- Passes the crank's motion to the thumb of a prosthetic hand.
- Crank end: a bronze fork with a 3.15 mm gap and ears of 3 mm radius. A 2.5 mm hardened pin turns in its 2.54 mm holes.
- Thumb end, 9.7 mm away: a spherical bearing, outer ring 7 mm across and 2.6 wide, on a 3 mm pin. It sits in a slot 6.4 mm wide that reaches 6 mm past the pin one way and 7 mm the other.
- The two pins lie about 15° out of parallel in mid travel.
- Pull up to 700 N: 70 N at the thumb's tip, 106 mm from its axis, on a lever that shrinks to 10.6 mm at wide open. To open the thumb, the link pushes against the glove.
- 300 a year; greased, enclosed.

With 9.7 mm between centres there is no length for anything flexible, and the link must push as well as pull. So it is a solid steel plate with two eyes.

It is 3 mm thick, which leaves 0.15 mm of play in the fork. The fork eye has the ears' 3 mm radius. Its section beside the pin is 3.5 × 3 = 10.5 mm², so 700 N makes 67 MPa. The other eye has a radius of 4.8 mm round a 7 mm bearing; 2.6 × 3 = 7.8 mm² sees 90 MPa. Tilted by 15°, this eye takes about 5.4 mm of the 6.4 mm slot.

The fork pin is pressed into the link, so it turns in the bronze, which is the better bearing. The bearing's ring is pressed in as well.

42CrMo4 bar comes hardened and tempered. Both bores are reamed after milling, with no later heat to shift them.

CAD program (CadQuery, mm):

```python
"""Thumb link."""

import math
import cadquery as cq


def sin(degrees):
    return math.sin(math.radians(degrees))


def cos(degrees):
    return math.cos(math.radians(degrees))


def polar(r, degrees, about=(0, 0)):
    return (about[0] + r * cos(degrees), about[1] + r * sin(degrees))


PRESS = 0.02
DRIVE_AT = (42, 3)
PIVOT_Z = -1.5
THROW = 6
THUMB_THROW_ANGLE = 16
STRAP_Z = -13
STRAP_THICK = 3
FORK_AT = 19.8
FORK_RADIUS = 3
FORK_PIN = 2.5
FORK_PRESS = 0.015
SWIVEL = 7
SWIVEL_EYE = 4.8
THUMB_AXIS_ANGLE, THUMB_AXIS_OFFSET = 30, 27
THUMB_LINK_AT = (-2, -11.8)
DRIVE = cq.Location((*DRIVE_AT, 0))
HINGE = (
    DRIVE
    * cq.Location((0, 0, 0), (0, 0, 1), THUMB_AXIS_ANGLE)
    * cq.Location((0, THUMB_AXIS_OFFSET, PIVOT_Z), (1, 0, 0), 90)
)  # x along the closing axis, z toward the crank
CAM_AT = cq.Vector(*polar(THROW, THUMB_THROW_ANGLE, DRIVE_AT), STRAP_Z)
SWIVEL_AT = cq.Vector(*(HINGE * cq.Location((*THUMB_LINK_AT, 0))).toTuple()[0])
CAM_STRAP = cq.Plane(
    origin=CAM_AT,
    xDir=cq.Vector(SWIVEL_AT.x - CAM_AT.x, SWIVEL_AT.y - CAM_AT.y, 0),
    normal=cq.Vector(0, 0, 1),
)
THUMB_LINK_SPAN = SWIVEL_AT - CAM_STRAP.toWorldCoords((FORK_AT, 0, 0))

length = THUMB_LINK_SPAN.Length
tangent = math.degrees(math.acos((FORK_RADIUS - SWIVEL_EYE) / length))

result = (
    cq.Workplane("XY")
    .workplane(offset=-STRAP_THICK / 2)
    # The outline that wraps the two eyes
    .moveTo(*polar(FORK_RADIUS, -tangent))
    .lineTo(*polar(SWIVEL_EYE, -tangent, (length, 0)))
    .threePointArc((length + SWIVEL_EYE, 0), polar(SWIVEL_EYE, tangent, (length, 0)))
    .lineTo(*polar(FORK_RADIUS, tangent))
    .threePointArc((-FORK_RADIUS, 0), polar(FORK_RADIUS, -tangent))
    .close()
    # The bores for the fork pin and the swivel
    .moveTo(0, 0)
    .circle((FORK_PIN - FORK_PRESS) / 2)
    .moveTo(length, 0)
    .circle((SWIVEL - PRESS / 2) / 2)
    .extrude(STRAP_THICK)
)
```
